- Carries the fixed end of two nested closing springs in a circuit breaker's stored-energy drive.
- Datum: the springs' axis, where it meets the loaded face. Sizes in mm.
- Two steel plates, each 4 thick, stand beside the axis with their inner faces 28 from it. Each has a slot 14.2 high, centred on the axis, that runs from 0.2 in front of the datum to 5 behind it.
- A spring collar of 30 diameter rests on the loaded face. The springs' guide rod has a tail of 8 diameter, which passes through on the axis and is riveted behind.
- Load: 705 N with the springs charged, 275 N after closing, for 12,500 cycles. The charged load acts 12.4 off the axis, upward.
- A moulded wall lies 10 behind the datum.
- Dry indoor air; 4,000 a year.

The seat has to bridge 56 mm and hand 705 N to two plates. A flat piece does this, so it is laser-cut from 5 mm S355, drilled and zinc plated.

- The body is 56 x 30 mm. Its shoulders stand between the plates and keep it centred, and its width backs the whole collar.
- A tenon 4 mm long and 14 mm high at each end stands in its slot with 0.2 mm of play. The slot encloses it front and back, so it needs no screws.
- The off-axis load twists the seat with 705 N x 12.4 mm = 8.7 N m. The height of the tenons gives them a lever against it.
- Bending is worst at the hole: 705 N x 60 mm / 4 = 10.6 N m. With 21 mm of width left beside the countersink, that is about 120 MPa, a third of the yield strength.
- The 8 mm hole has a countersink 0.5 mm deep at the back. The riveted tail fills it and ends flush.

The model, in FreeCAD:

```python
"""Spring seat. Stands across the frame, with a tenon in each plate."""

import FreeCAD as App
import Part
from FreeCAD import Vector

flare = 0.5  # depth of the countersink that a riveted end fills
lever_thickness = 5
frame_y = 28
frame_thickness = 4
frame_outer = frame_y + frame_thickness
pin_d = 8
seat_tenon = 14
closing_spring_outside = 30


def rounded_plate(length, width, radius):
    plate = Part.makeBox(length, width, lever_thickness, Vector(-length / 2, -width / 2, 0))
    corners = [e for e in plate.Edges if e.BoundBox.ZLength > lever_thickness / 2]
    return plate.makeFillet(radius, corners)


def rivet_holes(shape, d, places, *faces):
    """Cuts holes with a countersink on each of the faces: levels on z, of which one at 0 or less looks backward."""
    depth = shape.BoundBox.DiagonalLength
    for x, y in places:
        for level in faces:
            at = Vector(x, y, level)
            inward = Vector(0, 0, -1 if level > 0 else 1)
            shape = shape.cut(Part.makeCylinder(d / 2, depth, at, inward))
            shape = shape.cut(Part.makeCone(d / 2 + flare, d / 2, flare, at, inward))
    return shape


seat = rounded_plate(2 * frame_y, closing_spring_outside, 2)
seat = seat.fuse(rounded_plate(2 * frame_outer, seat_tenon, 1)).removeSplitter()
seat = rivet_holes(seat, pin_d, [(0, 0)], lever_thickness)

result = seat
Part.show(result)
```
